The knee of a figure's free leg has its drive in the shin. This part joins that drive's output to the thigh, once a year.

Datum is the knee axis, at the middle of the leg. The output's face is 35 mm to one side and looks outward. It has a 26 mm spigot 2 mm high, two 5 mm dowels 8 mm high, above and below the axis, and six M4 threads, all on a 36 mm circle except the spigot. An encoder board, 22 by 12 mm with corners of 5 mm radius, sits in the output's middle; it and its lead must come out through this part. The drive's housing lies on the inner side of that face, has a 50 mm radius about the axis and turns through 90 degrees.

The thigh's lower end is a flat face 60 mm above the axis, with four M4 screws on a 68 mm circle, at 45 degrees. A cable of up to 5 mm comes down its centre and must leave to the front. The drive gives 15 N m at most.

With the output on one side only, an angle piece is enough: an upright plate on the output and a shelf over the housing.

The shelf lies between 51 and 60 mm above the axis. That clears the turning housing by 1 mm and leaves 9 mm, enough for 8 mm threaded inserts. A channel 12 mm wide and 7 mm deep in its top leads the cable forward.

The plate is 12 mm thick: 8 mm under the M4 heads and 4 mm to sink them. Each dowel carries 15/0.036 = 420 N, only 10 MPa on its hole, so PA12 will do and metal isn't needed.

Sintering gives the corner the same strength in both directions, where filament layers could split. The dowel holes are then finished on the mill. They place the part, so the spigot's seat stays as printed, with 0.3 mm of play.

The part in build123d (millimetres):

```python
"""Knee fork."""

import math
from build123d import *

LEAD = 0.5  # lead-in chamfer
SLIP = 0.3  # on the diameter, where a face is left as printed
DOWEL_PLAY = 0.03
CLEAR = {2: 2.4, 2.5: 2.9, 3: 3.4, 4: 4.5, 5: 5.5, 6: 6.6, 8: 9}
HEAD = {2: 3.8, 2.5: 4.5, 3: 5.5, 4: 7, 5: 8.5, 6: 10, 8: 13}
INSERT_LENGTH = 8


def circle(count, d, start=0, centre=(0, 0)):
    """Points spread evenly on a circle of diameter d."""
    return arc([start + k * 360 / count for k in range(count)], d / 2, centre)


def arc(angles, r, centre=(0, 0)):
    return [(centre[0] + r * math.cos(math.radians(a)), centre[1] + r * math.sin(math.radians(a))) for a in angles]


CENTRE = [(0, 0)]
OUT_SCREWS, OUT_PILOT = circle(6, 36), 26
OUT_DOWELS = circle(2, 36, 90)
OUT_DOWEL_D = 5
ENCODER_SIZE = (22, 12)
HIP_MIDDLE = 35
KNEE_WIDTH = 100
KNEE_FORK_TOP = 60
KNEE_DRUM_SCREWS = circle(4, 68, 45)


def outline(points, radius=0):
    with BuildSketch() as sketch:
        Polygon(*points, align=None)
        if radius:
            fillet(sketch.vertices(), radius)
    return sketch.sketch


def oblong(x0, x1, y0, y1, radius=0):
    return outline([(x0, y0), (x1, y0), (x1, y1), (x0, y1)], radius)


def slab(sketch, z0, z1, on=Plane.XY, mode=Mode.ADD):
    extrude(on.offset(z0) * sketch, z1 - z0, dir=on.z_dir, mode=mode)


def pocket(sketch, z0, z1, on=Plane.XY):
    slab(sketch, z0, z1, on, Mode.SUBTRACT)


def disc(d, z0, z1, at=CENTRE, on=Plane.XY, mode=Mode.ADD):
    with Locations(*[on.location * Pos(x, y, (z0 + z1) / 2) for x, y in at]):
        Cylinder(d / 2, abs(z1 - z0), mode=mode)


def holes(d, z0, z1, at=CENTRE, on=Plane.XY):
    disc(d, z0, z1, at, on, Mode.SUBTRACT)


def turned(profile, at=CENTRE, on=Plane.XY, mode=Mode.ADD):
    """A profile of (radius, z), revolved."""
    body = Solid.revolve((Plane.XZ * outline(profile)).face(), 360, Axis.Z)
    with Locations(*[on.location * Pos(x, y) for x, y in at]):
        add(body, mode=mode)


def seat(d, mouth, floor, at=CENTRE, on=Plane.XY):
    """A bore with a lead-in at its mouth."""
    inward = math.copysign(LEAD, floor - mouth)
    turned([(0, mouth), (d / 2 + LEAD, mouth), (d / 2, mouth + inward), (d / 2, floor), (0, floor)], at, on, Mode.SUBTRACT)


def screw_holes(size, top, head, bottom, at, on=Plane.XY):
    """Clearance holes from the head's seat to the bottom, counterbored from the top."""
    holes(CLEAR[size], head, bottom, at, on)
    if top != head:
        holes(HEAD[size] + 0.8, top, head, at, on)


def insert_holes(size, face, way, at, on=Plane.XY, depth=12):
    """Seats for heat-set inserts, with room for the screw's tip behind them."""
    holes(size + 1, face, face + way * INSERT_LENGTH, at, on)
    holes(size + 0.4, face, face + way * depth, at, on)


def output_face(top, head, on=Plane.XY):
    """What bolts on the drive's output, whose face is at 0: pilot bore, two dowels and six screws."""
    seat(OUT_PILOT + SLIP, 0, -2.5, on=on)
    holes(ENCODER_SIZE[0] + 2, 0, top, on=on)  # the encoder board comes out through it
    holes(OUT_DOWEL_D + DOWEL_PLAY, 0, top, OUT_DOWELS, on)
    screw_holes(4, top, head, 0, OUT_SCREWS, on)


back = Plane((0, HIP_MIDDLE, 0), (1, 0, 0), (0, -1, 0))
under = KNEE_WIDTH / 2 + 1
with BuildPart() as fork:
    slab(oblong(-38, 38, -HIP_MIDDLE, HIP_MIDDLE + 12, 6), under, KNEE_FORK_TOP)
    slab(outline([(-38, under + 2), (-38, 10), (-16, -28), (16, -28), (38, 10), (38, under + 2)], 1.5), -12, 0, back)
    output_face(-12, -8, back)
    insert_holes(4, KNEE_FORK_TOP, -1, KNEE_DRUM_SCREWS, depth=9)
    pocket(oblong(-38, 10, -6, 6), KNEE_FORK_TOP - 7, KNEE_FORK_TOP)  # cable way from the thigh

result = fork.part
```
